Please design the swinging frame that carries two small robot fingers round a wrist-mounted servo. It turns through 180 degrees about the servo's axis.

Take that axis as datum. At one end is the servo's 20 mm horn: four M3 threads on a 7 mm radius, and a centre screw with a 5.6 mm head that must stay reachable. Facing it, 52 mm away, the frame holds a flanged ball bearing, 10 mm across and 3 mm wide, with an 11.2 mm flange on the outside. Between them sits the servo in its bracket, whose furthest corner in the sweep is 23.8 mm from the axis.

The finger carrier bolts against a flat face 29 mm from the axis with two M3 screws. They are 8 mm apart along the axis, centred between horn and bearing, and 3 mm to one side of it. Their 2.4 mm heads lie inside the frame.

Torque reaches 0.54 N m, and 1.37 for an instant at stall. Five a year, used indoors.

Two supports on one axis and a flat face across them make a U. I laser it from 1.52 mm aluminium 5052 and bend it twice, 25 mm wide with round ends about the axis.

The web's inner face is 27.5 mm from the axis. Less the 2.4 mm screw heads, that leaves 1.2 mm over the bracket's corner. All drive torque enters by the horn's leg and twists the web: 3 x 540 / (25 x 1.52²) = 28 MPa, and about 71 at stall. The sheet yields at 160 in tension, roughly 90 in shear.

The horn's leg has four 3.4 mm holes and a 6.5 mm bore, through which the centre screw is reached. The other leg has a 9.99 mm seat with a 0.3 mm lead-in, so the bearing presses in up to its flange. That seat is drilled and reamed after bending, in line with the horn's centre, because two bends would scatter a hole cut in the flat.

The model, in build123d:

```python
"""Yoke. U with round ends: the -x leg is screwed to the base horn, the +x leg holds the pivot bearing."""

from build123d import *

CLEAR_M3 = 3.4
LEAD_IN = 0.3                                   # chamfer of the bearing's seat
SHEET = 1.52                                    # each bend's inner radius is the sheet's thickness
FOOT_SCREW = (4, -3)
YOKE_W, YOKE_GAP, YOKE_REACH = 25, 52, 29
YOKE_BORE = 6.5
DISC_HOLES = [(7, 0), (0, 7), (-7, 0), (0, -7)]
BEARING_SEAT = 9.99


def bent_section(*outside, t=SHEET):
    """The edge view of a sheet whose outer face runs through these points, with right-angled left turns."""
    with BuildSketch() as section:
        with BuildLine():
            FilletPolyline(*outside, radius=2 * t)
            offset(amount=t, side=Side.LEFT)
        make_face()
    return section.sketch


r, outer = YOKE_W / 2, YOKE_GAP / 2 + SHEET
with BuildPart() as yoke:
    with BuildSketch(Plane.XZ):
        add(bent_section((-outer, 0), (-outer, -YOKE_REACH), (outer, -YOKE_REACH), (outer, 0)))
    extrude(amount=r, both=True)
    with BuildSketch(Plane.YZ.offset(-outer), Plane.YZ.offset(YOKE_GAP / 2)):
        Circle(r)
    extrude(amount=SHEET)
    with BuildSketch(Plane.YZ.offset(-outer)):
        Circle(YOKE_BORE / 2)
        with Locations(*DISC_HOLES):
            Circle(CLEAR_M3 / 2)
    extrude(amount=SHEET, mode=Mode.SUBTRACT)
    with Locations(Plane.YZ.offset(outer)):
        CounterSinkHole(BEARING_SEAT / 2, BEARING_SEAT / 2 + LEAD_IN, 2 * SHEET, 90)
    with BuildSketch(Plane.XY.offset(-YOKE_REACH)):
        with Locations(*[(s * FOOT_SCREW[0], FOOT_SCREW[1]) for s in (-1, 1)]):
            Circle(CLEAR_M3 / 2)
    extrude(amount=SHEET, mode=Mode.SUBTRACT)

result = yoke.part
```
